A robot backs into its dock to charge, and two of these carry the current, one for each pole: 5 A at 24 V, for hours every night. Each sits in a plastic cover wall 3 mm thick, in an 8.5 mm hole. Outside, a sprung shoe presses on it; the robot parks so that the shoe lands within 6 mm of the hole's axis. Nothing may stand out more than 8 mm from the wall, because a bumper just below has to be hit first. Inside, the lead ends in a ring terminal with a 5.3 mm bore, 0.8 thick. The joint must stay tight for years although the plastic creeps. We need 400 a year.

Plastic creeps under a clamped nut, and a loose joint at 5 A gets hot. The shape therefore keeps the clamping force out of the wall.

An 8 mm neck passes through the hole and is 3.8 long, 0.8 more than the wall. The first washer and nut draw up on the end of that neck, brass against steel. A wave washer in the remaining gap holds the contact lightly against the plastic. The terminal then lies between this nut and a second one with a lock washer. Washers, nuts and terminal take 12.6 mm of the 15.2 mm of M5 shank.

The head is 18 mm across. Less its 1 mm chamfer, that leaves a flat of 8 mm radius for a shoe that lands up to 6 off. It stands out 5 mm, inside the limit of 8.

Free-machining brass conducts well and is turned and threaded from bar in one set-up. Nickel plating keeps the face from tarnishing.

The part in build123d (millimetres):

```python
"""Charging contact. Meets the dock's sprung shoe; the lead's lug lies between two nuts on its M5 shank."""

from build123d import *

LEAD_IN = 0.5  # chamfer on shaft ends and bores
CONTACT = (18, 5, 19)
CONTACT_NECK = (8, 3.8)  # passes through the cover wall, so that the nuts draw up on brass; a wave washer holds it in the plastic


def turned(profile):
    """A solid of revolution about Z from (r, z) corners."""
    with BuildPart() as part:
        with BuildSketch(Plane.XZ):
            Polygon(*profile, align=None)
        revolve(axis=Axis.Z)
    return part.part


(head, high, shank), (neck, long) = CONTACT, CONTACT_NECK

result = turned([(0, -shank), (2, -shank), (2.5, LEAD_IN - shank), (2.5, -long), (neck / 2, -long), (neck / 2, 0), (head / 2, 0), (head / 2, high - 1), (head / 2 - 1, high), (0, high)])
```
